One round key sits in the middle of a toy remote's key pad, with four others close about it. A thumb presses it, and it works a small switch on the board below.

Heights are from the top of the switch's plunger:
- The plunger is 2.2 mm across, moves 0.2 mm and needs 1.6 N.
- The shell above has a 7.4 mm hole on the plunger's axis. Its flat inner face is at 4.3 mm, its outer surface at about 7.0 mm.
- The neighbouring keys begin 5.1 mm from the axis, under the shell.

The key must not fall out, must not rattle the switch closed when the parts are at their tolerance limits, and must be easy to find by feel. 200,000 remotes a year, one key in each.

The shell itself can trap the key, so no fastener is needed: a flange 9.2 mm across and 1 mm thick lies under the 7.4 mm hole and stays 0.5 mm clear of the neighbours.

The flange's top is at 3.95 mm, which leaves 0.35 mm under the shell. That play absorbs tolerances that would otherwise hold the switch pressed.

The head is 7 mm across at the flange, with 0.2 mm a side in the hole, and narrows by 1 degree upward. Its crown stands 1.2 mm above the shell, gently domed at 60 mm radius, where the thumb finds it.

It is an ABS injection moulding, hollowed from below to a 1 mm side wall to limit sink marks. A stem in the middle, 1.7 mm wide at its tip, carries the press straight down to the plunger.

The crown over the hollow is 1.1 mm thick. A hollow 1 mm shallower would leave 2.1 mm, twice the side wall, which can sink where it shows. The hollow narrows upward by 1 degree, as the head does, so the side wall stays 1 mm thick and the key slips off the mould's core.

A round stem, almost 2 mm thick at its root, would still sink the middle of that crown. So the stem is a cross of two ribs, which thicken from 0.5 mm at the tip to 0.6 mm at the crown.

CAD program (CadQuery, mm):

```python
"""Centre key."""

import math
import cadquery as cq

DRAFT = 1  # of the hard plastics
FIT = 0.2  # play between mouldings
WALL = 1
KEY_R = (4.9, 11.3)
CENTRE_KEY_R = 3.7
KEY_Z = 4.45
KEY_TOP = 8.7
KEY_DOME = 60
KEY_SWITCH_H = 2.5
PANEL_T = 1
PANEL_Z = -3


def tan(degrees):
    return math.tan(math.radians(degrees))


def block(width, length, z0, z1, draft=DRAFT):
    """A drafted block, width by length at z0, narrowing toward z1."""
    high = z1 - z0
    less = high * tan(draft)
    return cq.Workplane("XZ", origin=(0, 0, z0)).wedge(
        width, high, length, less, less, width - less, length - less, centered=(True, False, True)
    )


def key(outline_r, hollow_r, flange_r):
    """A hollow key with a flange under the face and a stem down to its switch; the origin is the middle of the key pad, 0.5 below the top of the switch's plunger."""
    dome = cq.Workplane("YZ", origin=(0, 0, KEY_TOP - KEY_DOME)).sphere(KEY_DOME)
    flange = cq.Workplane("XY", origin=(0, 0, KEY_Z - WALL)).circle(flange_r).extrude(WALL)
    hollow = cq.Workplane("XY", origin=(0, 0, KEY_Z - WALL)).circle(hollow_r).extrude(4.15, taper=DRAFT)
    part = (
        cq.Workplane("XY", origin=(0, 0, KEY_Z))
        .circle(outline_r)
        .extrude(KEY_TOP - KEY_Z + 0.5, taper=DRAFT)
        .intersect(dome)
        .faces(">Z")
        .edges()
        .chamfer(0.3)
        .union(flange)
        .cut(hollow)
    )
    # the stem is a cross, whose thin ribs don't sink the crown
    for size in ((1.7, 0.5), (0.5, 1.7)):
        part = part.union(block(*size, PANEL_Z + PANEL_T + KEY_SWITCH_H, KEY_Z + 3.35, -0.5))
    return part


result = key(CENTRE_KEY_R - FIT, CENTRE_KEY_R - FIT - WALL, KEY_R[0] - 0.3)
```
